Design the eye that joins an actuator's push rod to the customer's fork. It carries 18 kN at rest, push or pull, outdoors in mud and rain.

Distances run rearward from the pin's axis.

- Fork: 12 mm pin, cheeks 31 mm apart, its bottom 15 mm ahead of the pin. The eye should swing as far as it can.
- Rod: stainless tube, 29.95 mm outside, 24 inside, starting at 8.4 mm. Its wall will be pressed inward at 14.4 mm to hold the eye, after the fitter has turned the eye parallel to the rear one. A 20 x 2 mm O-ring must seal the bore.
- End stop: when the rod comes in too far, a 20 mm washer meets this part at 25.4 mm. From the washer an M8 nut (13 across flats) and the screw's tip stand 8 mm forward, and they go 2.2 mm deeper as the buffer gives.

Yearly need: 30,000.

Eye, shoulder and spigot are all round, so one bar of C45 is turned and cross-drilled, then nickel plated against the wet.

The eye is 30.2 mm across, to fit the 31 mm fork, with a 12.2 mm hole. It ends 10.9 mm past the pin. A square end with a 1 mm bevel would touch the fork's bottom at about 20°, and with a 5.5 mm bevel at about 50°. So the end is rounded to 14.5 mm radius about the pin's centre, turned from the flat end back to the pin's axis. That clears the fork's bottom by 0.5 mm, of which a push takes up 0.1 mm through the pin's play in the hole. The eye swings about 83°, until its side, 15.1 mm from the pin's axis, touches. The 4.8 mm left beyond the hole is enough: the rounding leaves it 19.7 mm wide on average, with 18,000 / (2 x 4.8 x 19.7) = 95 MPa in shear.

A push goes through the shoulder onto the rod's end. A pull goes through a groove of 5 mm radius, into which the rod is pressed. The groove runs all round, so the eye can be set at any angle first.

The spigot's end is bored 16 mm wide and 10.5 mm deep. That takes the nut's corners (15 mm) and the tip's 8 + 2.2 mm with 0.3 mm to spare. Between bore and groove 2.4 mm of steel remains, with 18,000 / 139 = 130 MPa in a pull. The O-ring's groove lies behind the crimp and keeps water out of the rod.

CAD program (OpenSCAD, mm):

```openscad
// Front adapter: the push rod's eye. z = 0 is the shoulder that meets the rod's end,
// 8.4 mm behind the pin's axis, and z runs rearward.

$fn = 96;

PIN_HOLE = 12.2;
FRONT_EYE_D = 30.2;
FRONT_EYE_REACH = 8.4;
FRONT_EYE_END = 10.9;
FRONT_EYE_ROUND = 14.5;  // radius about the pin's centre, clear of the fork's bottom
ROD_BORE = 24;
SPIGOT_D = 23.7;
SPIGOT_L = 17;
ROD_SEAL_AT = 11.5;
ROD_SEAL_D = 20.8;
SPIGOT_BORE = 16;  // room for the stop nut
SPIGOT_DEPTH = 10.5;
CRIMP_AT = 6;
CRIMP_R = 5;
CRIMP_DEPTH = 1.6;
O_RING_GROOVE = 2.7;

// A solid of revolution about z through [diameter, z] points.
module turned(points) {
    rotate_extrude()
        polygon([for (p = points) [p[0] / 2, p[1]]]);
}

// The ring of rod wall that the crimp drives into the front adapter's groove.
module crimp_bead() {
    rotate_extrude()
        intersection() {
            translate([ROD_BORE / 2 + CRIMP_R - CRIMP_DEPTH, 0])
                circle(r = CRIMP_R);
            translate([0, -CRIMP_R])
                square([ROD_BORE / 2 + 1, 2 * CRIMP_R]);
        }
}

// What the rounding takes off the eye ahead of the pin's axis; z = 0 is that axis.
module end_rounding() {
    rotate_extrude()
        difference() {
            translate([0, -FRONT_EYE_D])
                square([FRONT_EYE_D, FRONT_EYE_D]);
            circle(r = FRONT_EYE_ROUND);
        }
}

end = -FRONT_EYE_REACH - FRONT_EYE_END;
groove = ROD_SEAL_AT;

difference() {
    turned([
        [0, end],
        [FRONT_EYE_D, end],
        [FRONT_EYE_D, -0.5],
        [FRONT_EYE_D - 1, 0],
        [SPIGOT_D, 0],
        [SPIGOT_D, groove],
        [ROD_SEAL_D, groove],
        [ROD_SEAL_D, groove + O_RING_GROOVE],
        [SPIGOT_D, groove + O_RING_GROOVE],
        [SPIGOT_D, SPIGOT_L - 1],
        [SPIGOT_D - 2, SPIGOT_L],
        [SPIGOT_BORE, SPIGOT_L],
        [SPIGOT_BORE, SPIGOT_L - SPIGOT_DEPTH],
        [0, SPIGOT_L - SPIGOT_DEPTH]
    ]);

    translate([0, 0, CRIMP_AT])
        crimp_bead();

    translate([0, 0, -FRONT_EYE_REACH])
        end_rounding();

    translate([0, 0, -FRONT_EYE_REACH])
        rotate([0, 90, 0])
            cylinder(d = PIN_HOLE, h = 2 * FRONT_EYE_D, center = true);
}
```
